- A leg that holds one free wheel of a crawler against a pipe wall. Lengths count from its hinge.
- Hinge: 5.94 mm pin across the leg at 0, in a fork 19.4 mm wide whose floor is 12.5 mm from the pin.
- Wheel: 26 mm radius, axle at 217 mm, parallel to the hinge.
- Two side plates carry the axle, with inner faces 19 mm apart. Hollow dowels of 8.03 mm at 170.5 and 182.5 mm cross the leg and place them.
- A 3.5 mm aluminium lug stands on the inward face at 66.5 mm; its tab is 10 mm long and 1.8 mm deep. A link pushes there.
- Wheel load: 77 N in use, 220 N on a weld bead, with the leg at 25° to the pipe.
- 100 a year.

The side plates and fork ask for a straight member 19 mm wide, and stock square tube with a 2 mm wall is that already. It only needs sawing, drilling and one milled slot.

The largest moment is 220 N × 197 mm = 43 N m. Even if all of it reached the weakest section, at the lug's slot (about 0.55 cm³), the stress would stay below 80 MPa. Welding softens 6063 there to a yield strength of roughly 65 MPa, so the leg is to be tested on weld beads.

The tube starts 7.5 mm behind the pin, so its corner sweeps 12.1 mm and clears the fork's floor. It ends at 189.5 mm, 1.5 mm short of the wheel.

The dowel holes are 8 mm for a press fit. The slot, 13.7 × 3.7 mm with round ends, places the lug for welding. The leg is anodised afterwards.

The model, in CadQuery:

```python
"""Idler leg."""

import cadquery as cq

PIN_HOLE = 6
TUBE, TUBE_WALL, TUBE_R, TUBE_FROM, TUBE_TO = 19, 2, 3, -7.5, 189.5
LUG_AT = 66.5
LUG_T = 3.5
TAB_L, TAB_PLAY = 10, 0.1  # the lug's tab sits in a slot of the tube
CHEEK_BOLTS = (170.5, 182.5)
SPACER_HOLE = 8


def cross_holes(d, stations):
    return (
        cq.Workplane("XZ")
        .pushPoints([(x, 0) for x in stations])
        .circle(d / 2)
        .extrude(TUBE, both=True)
    )


def rounded_bar(size, radius):
    return (
        cq.Workplane("YZ", origin=(TUBE_FROM, 0, 0))
        .rect(size, size)
        .extrude(TUBE_TO - TUBE_FROM)
        .edges("|X")
        .fillet(radius)
    )


SLOT_W = LUG_T + 2 * TAB_PLAY
SLOT_L = TAB_L + SLOT_W

slot = (
    cq.Workplane("XY", origin=(LUG_AT, 0, -TUBE / 2))
    .slot2D(SLOT_L, SLOT_W)
    .extrude(TUBE_WALL)
)

leg = (
    rounded_bar(TUBE, TUBE_R)
    .cut(rounded_bar(TUBE - 2 * TUBE_WALL, TUBE_R - TUBE_WALL))
    .cut(cross_holes(PIN_HOLE, [0]))
    .cut(cross_holes(SPACER_HOLE, CHEEK_BOLTS))
    .cut(slot)
)

result = leg
```
